Two lift rods raise a forklift's inner mast by pushing up under a plate at its top. Measure x forward from the rear faces of the inner rails and y from the midline. The rods, 44.5 mm thick with M16 threads in their ends, stand at x 36, y ±363, and each pushes with up to 28.4 kN. The inner rails' rear flanges span y 235 to 302 on both sides. Hangers below the plate, at y 245 to 277 and x −80 to 0, each pull down with 22 kN. When lowered, the plate sits round the fixed outer rails: their webs' outer faces are at y ±322 from x 11 forward (from x 9 level with the plate's underside, where the notch in the rail is rounded), and their front flanges begin at x 78. A steel band encloses it, with inner faces at y ±388 and x −132; beyond y ±236 the rear face leans forward, to x −108 at the corners. Nothing may stand above the plate's top. 150 are made a year.

The rods push outside the rails, so the plate must carry each push round a fixed web and back to the rail. I use S355 plate 38.1 mm thick, plasma-cut, with an ear over each rod.

An ear is 61 mm wide. It stays 5 mm off the web and 9 mm off the front flange. At its root the rod's push bends it with 28.4 kN × 36 mm / 14,760 mm³ = 69 MPa. The push also twists the neck beside the rail. A gusset welded underneath takes part of it, and the ear runs into the plate there in one 20 mm radius, which clears the web's corner by 2.7 mm. At the plate's underside, where the notch in the rail is rounded, a square edge would leave only 1.2 mm. A plasma cut in plate this thick can stray by more, and the plate could then catch on the web when it comes down. So the lower edge of this radius is ground to a 5 mm chamfer before the plate is welded in, which leaves 2.3 mm. The chamfer runs out within 15 mm along the edge on each side, and the weld to the rail fills its last 9 mm there.

The rod screws sit in 26 mm counterbores 16.5 mm deep. Their heads stay below the top, with 21.6 mm of steel under them. Between the hangers the front edge steps back 78 mm.

The part in build123d (millimetres):

```python
"""Head plate. Each ram's ear runs into the plate in one radius, beside the inner rail.

The inner rails' rear faces are at x = 1579.7 here, and the plate's underside is at z = 0."""

import math
from build123d import *

T10 = 9.53
T13 = 12.7
T19 = 19.05
T38 = 38.1
CLEAR = {3: 3.4, 4: 4.5, 5: 5.5, 6: 6.6, 8: 9, 10: 11, 12: 13.5, 16: 17.5, 20: 22}  # ISO 273, medium
SEAM = 0.1  # root gap of a welded joint
MAST_TOP = 1780
WEB_W = 82.55
OUTER_X = 1616
OUTER_Y = 316
INNER_X = 1640
RAIL_HALF = WEB_W / 2 + T19
INNER_BACK = INNER_X - RAIL_HALF
RAM_Y = 363
HEAD_Z, NECK_R = MAST_TOP - T38, 20
HEAD_BAND = [(1672, 398), (1464, 398, 48), (1438, 237, 200)]
HANGER_Y = 245
X, Y, Z = Vector(1, 0, 0), Vector(0, 1, 0), Vector(0, 0, 1)
CUT = Mode.SUBTRACT
SIDES = (-1, 1)


def sin(angle):
    return math.sin(math.radians(angle))


def tan(angle):
    return math.tan(math.radians(angle))


def plan(z):
    """Sketch plane seen from above: (x, y), thickness upward."""
    return Plane((0, 0, z), X, Z)


def at(point, axis=Z, x_dir=None):
    """The place of a piece whose own z lies along axis."""
    axis = Vector(axis).normalized()
    if x_dir is None:
        x_dir = Y - axis * axis.Y if abs(axis.X) > 0.7 else X - axis * axis.X
    return Location(Plane(Vector(point), x_dir, axis))


def path(points, closed=True):
    """Lines through corners (u, v) or (u, v, radius), joined by tangent arcs."""
    spots = [Vector(p[0], p[1]) for p in points]
    stops, edges = [], []
    for k, here in enumerate(spots):
        radius = points[k][2] if len(points[k]) > 2 else 0
        if not radius:
            stops.append((here, None, here))
            continue
        back, on = (spots[k - 1] - here).normalized(), (spots[(k + 1) % len(spots)] - here).normalized()
        half = back.get_angle(on) / 2
        crown = here + (back + on).normalized() * (radius / sin(half) - radius)
        stops.append((here + back * (radius / tan(half)), crown, here + on * (radius / tan(half))))
    for k, (start, crown, end) in enumerate(stops):
        if crown is not None:
            edges.append(Edge.make_three_point_arc(start, crown, end))
        following = stops[(k + 1) % len(stops)][0]
        if (closed or k + 1 < len(stops)) and (following - end).length > 1e-4:
            edges.append(Edge.make_line(end, following))
    return edges


def outline(points):
    return Face(Wire(path(points)))


def astride(points):
    """A half outline at positive v, completed by its mirror image."""
    return [*points, *[(p[0], -p[1], *p[2:]) for p in reversed(points) if p[1]]]


def beside(points, gap, closed=False):
    """The corners of a parallel line, gap to the left."""
    spots, out = [Vector(p[0], p[1]) for p in points], []
    for k, here in enumerate(spots):
        come = (here - spots[k - 1]).normalized() if closed or k else None
        go = (spots[(k + 1) % len(spots)] - here).normalized() if closed or k + 1 < len(spots) else come
        come = go if come is None else come
        left = (Z.cross(come) + Z.cross(go)).normalized()
        spot = here + left * (gap / left.dot(Z.cross(go)))
        radius = points[k][2] if len(points[k]) > 2 else 0
        out.append((spot.X, spot.Y, radius and radius - math.copysign(1, come.cross(go).Z) * gap))
    return out


def plate(plane, points, thickness, mode=Mode.ADD):
    extrude(plane * outline(points), thickness, dir=plane.z_dir, mode=mode)


def bosses(points, axis, d, length, mode=Mode.ADD):
    with Locations(*[at(p, axis) for p in points]):
        Cylinder(d / 2, length, align=(Align.CENTER, Align.CENTER, Align.MIN), mode=mode)


def holes(points, axis, d, depth):
    bosses(points, axis, d, depth, CUT)


ROD_SINK = 16.5
NECK_BEVEL = 5  # ground on the lower edge of the neck's radius, to clear the rounded foot of the outer rail's notch

rim = beside([*HEAD_BAND, (HEAD_BAND[-1][0], 0)], T10 + SEAM)
web = OUTER_Y + T13 / 2 + 5
half = [rim[2], rim[1], (OUTER_X + 32, rim[0][1], 25), (OUTER_X + 32, web, 25), (INNER_BACK, web, NECK_R), (INNER_BACK, HANGER_Y), (1502, HANGER_Y, 30)]
with BuildPart() as head:
    plate(plan(0), astride(half), MAST_TOP - HEAD_Z)
    rods = [(OUTER_X, s * RAM_Y, MAST_TOP - HEAD_Z) for s in SIDES]
    holes(rods, -Z, CLEAR[16], MAST_TOP - HEAD_Z)
    holes(rods, -Z, 26, ROD_SINK)
    with Locations(*[(INNER_BACK + NECK_R, s * (web - NECK_R), 0) for s in SIDES]):  # a cone of 45 degrees on the radius's axis
        Cone(NECK_R + NECK_BEVEL, 0, NECK_R + NECK_BEVEL, align=(Align.CENTER, Align.CENTER, Align.MIN), mode=CUT)

result = head.part
```
